This shaft carries the turning cage of eight launchers on a toy blaster. Positions run forward from its rear end. Two fixed beams with round 4.2 mm holes are its bearings, at 6.1 to 12.5 mm and 69.6 to 76 mm. Between 77 and 196.3 mm it carries a gear with a square bore of 3.135 mm, then a pulley, cross, wheel and nose cone with square bores of 3.325 mm. Rubber collars with 2.875 mm square bores locate everything endwise. The rearmost starts at 0.25 mm and the foremost ends at 189.7 mm. The cage weighs about 0.2 kg loaded, with its centre 70 mm ahead of the front bearing, and turns at up to 39 rpm. It must not droop visibly. The owner slides the pieces on by hand. The kit system sells shafts in whole and half pitches of 12.7 mm. 50,000 a year, for indoor use.

Stiffness decides the material. 2 N hung 70 mm ahead of bearings 63.5 mm apart bends a 3.175 mm square steel bar by about 0.25 mm. The same bar in acetal, some 75 times less stiff, would sag by nearly 20 mm.

The square section drives every bore without keys. Its corners are rounded to 0.5 mm, which makes it 4.08 mm across them, so it turns directly in the 4.2 mm holes with 0.12 mm of play. No turned journals are needed.

The length is 15.5 pitches, 196.85 mm. It ends only 0.55 mm past the nose cone, within its lead-in, and 0.9 mm behind the darts' tips. Sixteen pitches would leave 6.9 mm to hold in front of the nose cone. But that bare steel end, 2.8 mm across, would be the foremost point of a toy, over 5 mm ahead of the darts' tips, and could injure an eye. Nor is so much needed: at 15.5 pitches the foremost collar, the last tight piece, still leaves about 7 mm to hold, and the nose cone slides on freely after it. Fifteen would end inside the cone, but leave only 0.8 mm to hold.

Drawn 42CrMo4 bar already has the section, so the shop only saws it to length and turns a 45° lead-in on each end, 0.6 mm long at the corners. That lets the tight gear and the rubber collars start without being cut. Nickel plating keeps it from rusting in the owner's hands.

CAD program (build123d, mm):

```python
"""Main shaft."""

from build123d import *

P = 12.7  # hole pitch
SHAFT, SHAFT_CORNER, SHAFT_FACE = 3.175, 0.5, 2.8
MAIN_SHAFT = 15.5 * P  # no longer: its steel end must stay behind the darts' tips


def square_bore(size):
    with BuildSketch() as bore:
        RectangleRounded(size, size, SHAFT_CORNER)
    return bore.sketch


length = MAIN_SHAFT

with BuildPart() as shaft:
    extrude(square_bore(SHAFT), length)
    with BuildSketch(Plane.XZ):
        Polygon((0, 0), (SHAFT_FACE / 2, 0), (SHAFT_FACE / 2 + 1, 1), (SHAFT_FACE / 2 + 1, length - 1), (SHAFT_FACE / 2, length), (0, length), align=None)
    revolve(axis=Axis.Z, mode=Mode.INTERSECT)  # lead-in at both ends

result = shaft.part
```
